Two M5 power studs sit side by side at each end of a power board, at 48 V behind a 50 A fuse. A dropped spanner or a loose lead must never bridge them. We need a removable cover for each pair, 200 a year.

Work from the point midway between the studs, on the board's surface; x points to the board's near edge, 12 mm away. The studs are at y ±14. With lug and nut, nothing on them stands higher than 18 mm. From each stud a lead about 8 mm thick leaves in the x direction. Threaded M3 standoffs behind the board line up with holes at x -10 and x 7, both at y 0. Air around it is dry and may be warm.

Insulation and two separate chambers are the whole job, so the cover is a plastic box with a wall down the middle. Two hundred a year do not pay for a mould; sintered PA12 insulates, is tough, and prints the cells without supports.

The box is 32 × 50 × 22 mm and open towards the board. Each stud gets its own cell, 28 × 18 mm and 20 mm high, which clears the 18 mm of hardware. Walls and roof are 2 mm. A 10 mm slot in the outer side lets the 8 mm lead out; it runs down to the board, so the cover drops on after the leads are bolted.

Between the cells stands 10 mm of solid nylon, and both screws go through it. Each sits in a 7 mm well from the top, on a 2 mm floor just above the board, so a short M3 screw does. The screw heads are thus walled off from both cells.

CAD program (OpenSCAD, mm):

```openscad
// Stud cover.

$fn = 96;
eps = 0.01;

SIDES = [-1, 1];
CLEAR_M3 = 3.4;
HEAD = 7;
POWER_STUD = [68, 14];
STUD_COVER = [32, 50, 22];
STUD_CELL = 18;
COVER_WALL = 2;

STUD_COVER_HOLES = [-10, 7];

long = STUD_COVER[0];
wide = STUD_COVER[1];
high = STUD_COVER[2];


module block(x0, x1, y0, y1, z0, z1) {
    translate([x0, y0, z0])
        cube([x1 - x0, y1 - y0, z1 - z0]);
}


// Rectangle with round corners, from z0 to z1.
module pad(length, width, r, z0, z1) {
    translate([0, 0, z0])
        linear_extrude(z1 - z0)
            offset(r)
                square([length - 2 * r, width - 2 * r], center = true);
}


difference() {
    pad(long, wide, 3, 0, high);

    for (s = SIDES)
        translate([0, s * POWER_STUD[1], 0]) {
            pad(long - 2 * COVER_WALL, STUD_CELL, 1, -eps, high - COVER_WALL);
            block(0, long, -5, 5, -eps, high - COVER_WALL);
        }

    for (x = STUD_COVER_HOLES)
        translate([x, 0, 0]) {
            translate([0, 0, -eps])
                cylinder(d = CLEAR_M3, h = high + 2 * eps);
            translate([0, 0, COVER_WALL])
                cylinder(d = HEAD, h = high - COVER_WALL + eps);
        }
}
```
